Design the hollow shaft of a small stepper motor whose nut sits inside the rotor.

Two bearings, 12 mm bore and 6 mm wide, have their outer faces 29 mm apart; take the rear one as zero. Between them, from 7.5 to 21.5 mm, sit two toothed iron cores with a ring magnet between, magnetised along the axis. They are bonded on from the rear. The cores' bore is 15.04 mm with a flat 6.82 mm from the axis, which must key them; the magnet's bore is 15.2 mm.

A plastic nut 14 mm long is moulded inside, centred at 14.5 mm. It is 9 mm in diameter, with an 11 mm rib 2.5 mm long at each end and two opposite lugs of 3 mm at its middle, one of them under the flat. Plastic enters through a lug. A 6.35 mm screw passes right through.

The shaft carries 340 N of thrust either way and 0.2 N m, at up to 120 °C. The rotor is later ground while turning on these bearing seats. 2,000 a year.

The magnet's field has to go out through the cores, not back through the shaft. Steel would short it, so I use brass, which also turns quickly.

Both 12.006 mm bearing seats and the 15 mm core seat are turned in one chucking, so that they run true to each other. Grinding on the bearing seats then evens the air gap, but it has only 0.05 mm a side to take off, and the core seat's run-out comes out of that. The step from 15 to 12 mm is the bearings' shoulder; 340 N on it is at most about 8 MPa.

A collar 16.5 mm in diameter and 1 mm long, from 21.5 mm, stops the cores and stays 0.5 mm off the front bearing. A flat 6.8 mm from the axis runs from the rear up to the collar, so the cores slide on already keyed. It passes over the smaller bearing seat without touching it.

Inside, the 9 mm bore has two 11 mm grooves for the nut's ribs, with a 9 mm land between them to take the thrust. A 3 mm cross hole makes the lugs and lets the plastic in. The thinnest wall, under the flat at a groove, is 1.3 mm.

The model, in FreeCAD:

```python
"""Rotor sleeve."""

import FreeCAD as App
import Part
from FreeCAD import Vector

LEAD_IN = 0.3
SHEET = 0.5
STATOR_SHEETS = 34
STACK_L = STATOR_SHEETS * SHEET
FRONT_CAP_L = 7.5
CORE_SHEETS = 12
CORE_L = CORE_SHEETS * SHEET
MAGNET_T = 2
ROTOR_L = 2 * CORE_L + MAGNET_T
BEARING_BORE = 12
BEARING_W = 6
BEARING_INSET = 1.5  # from the motor's face to the front bearing
SEAT_D = BEARING_BORE + 0.006  # middle of the k6 band
SLEEVE_L = STACK_L + 2 * (FRONT_CAP_L - BEARING_INSET)
SLEEVE_D = 15
SLEEVE_BORE = 9
SLEEVE_FLAT = 6.8  # from the axis; keys the cores
COLLAR_D, COLLAR_L = 16.5, 1
CORE_START = (SLEEVE_L - ROTOR_L) / 2
NUT_L = 14  # amid the sleeve
NUT_RIB_D, NUT_RIB_L = 11, 2.5  # one at each end: as it cools, the nut draws them tight against the land between their grooves
LUG_D = 3


def section(points):
    """Half a section, as (radius, height), to revolve about Z."""
    half = [Vector(r, 0, z) for r, z in points]
    return Part.Face(Part.makePolygon(half + half[:1]))


def nut_ribs():
    return [Vector(0, 0, SLEEVE_L / 2 + side * (NUT_L - NUT_RIB_L) / 2) for side in (-1, 1)]


def sleeve_outside():
    seat, core, collar, top = SEAT_D / 2, SLEEVE_D / 2, CORE_START + ROTOR_L, SLEEVE_L - BEARING_W
    return [(seat - LEAD_IN, 0), (seat, LEAD_IN), (seat, BEARING_W), (core - LEAD_IN, BEARING_W), (core, BEARING_W + LEAD_IN), (core, collar),
            (COLLAR_D / 2, collar), (COLLAR_D / 2, collar + COLLAR_L), (core, collar + COLLAR_L), (core, top), (seat, top),
            (seat, SLEEVE_L - LEAD_IN), (seat - LEAD_IN, SLEEVE_L)]


profile = section([*sleeve_outside(), (SLEEVE_BORE / 2, SLEEVE_L), (SLEEVE_BORE / 2, 0)])
sleeve = profile.revolve(Vector(0, 0, 0), Vector(0, 0, 1), 360)
for centre in nut_ribs():
    sleeve = sleeve.cut(Part.makeCylinder(NUT_RIB_D / 2, NUT_RIB_L, centre - Vector(0, 0, NUT_RIB_L / 2)))
sleeve = sleeve.cut(Part.makeCylinder(LUG_D / 2, COLLAR_D, Vector(-COLLAR_D / 2, 0, SLEEVE_L / 2), Vector(1, 0, 0)))
sleeve = sleeve.cut(Part.makeBox(SLEEVE_D, SLEEVE_D, CORE_START + ROTOR_L, Vector(SLEEVE_FLAT, -SLEEVE_D / 2, 0)))

result = sleeve.removeSplitter()
Part.show(result)
```
